A thin stainless cover of 1.3 kg has to be fixed to the top of a flat steel plate, 494 mm across, in the base of an indoor TV stand, without any fixing showing. The cover's inner face is flat to a radius of 247 mm. Eight M8 screw ends come up through the plate and may stand up to 0.8 mm proud; they must not touch the cover. From the plate's centre, five lie on a 468 mm circle, straight behind, 45 degrees to each side of that, and 48 degrees to each side of the front. Three lie 140 mm to the front, left and right. A 60 mm round column foot stands directly on the plate 140 mm behind the centre. Yearly need: 3,000.

The joint has to hold the cover and also set a gap, which a liquid glue would not do reliably over this area. Double-sided foam tape does both. At 1 mm thick it leaves 0.2 mm over a screw end that stands 0.8 mm proud.

It is one disc of 490 mm, which keeps it 2 mm inside the plate's edge and on the flat of the cover. Each screw end gets a 12 mm hole, 2 mm of room all round. The column foot gets a 64 mm hole, so that the foot stands on the plate itself and no foam is clamped under it.

A steel-rule die cuts outline and holes in one stroke, which keeps all nine holes in register.

CAD program (FreeCAD, mm):

```python
"""Bonding tape."""

from math import cos, radians, sin
import FreeCAD as App
import Part
from FreeCAD import Vector

TAPE_D, TAPE_T = 490, 1  # double-sided foam tape, which also keeps the skin clear of the castors' stems
TAPE_TIP_HOLE_D, TAPE_COLUMN_HOLE_D = 12, 64  # room for the tips of stems and screws and for the column
CASTOR_CIRCLE = 468
FRONT_CASTOR_ANGLE = 48  # to each side of the front
REAR_CASTOR_ANGLE = 45  # one castor stands behind the column, and one to each side of it
BALLAST_SCREW_CIRCLE, BALLAST_SCREW_COUNT = 280, 3
COLUMN_Y = 140


def on_circle(diameter, angles, y=0):
    """Points on a circle about (0, y)."""
    return [Vector(diameter / 2 * cos(radians(a)), y + diameter / 2 * sin(radians(a)), 0) for a in angles]


FRONT, REAR = -90, 90
FRONT_CASTORS = on_circle(CASTOR_CIRCLE, (FRONT - FRONT_CASTOR_ANGLE, FRONT + FRONT_CASTOR_ANGLE))
CASTOR_HOLES = on_circle(CASTOR_CIRCLE, (REAR - REAR_CASTOR_ANGLE, REAR, REAR + REAR_CASTOR_ANGLE)) + FRONT_CASTORS
BALLAST_HOLES = on_circle(BALLAST_SCREW_CIRCLE, [-180 * k / (BALLAST_SCREW_COUNT - 1) for k in range(BALLAST_SCREW_COUNT)])

tape = Part.makeCylinder(TAPE_D / 2, TAPE_T)
holes = [Part.makeCylinder(TAPE_TIP_HOLE_D / 2, TAPE_T, point) for point in CASTOR_HOLES + BALLAST_HOLES]
holes.append(Part.makeCylinder(TAPE_COLUMN_HOLE_D / 2, TAPE_T, Vector(0, COLUMN_Y, 0)))

result = tape.cut(holes)
Part.show(result)
```
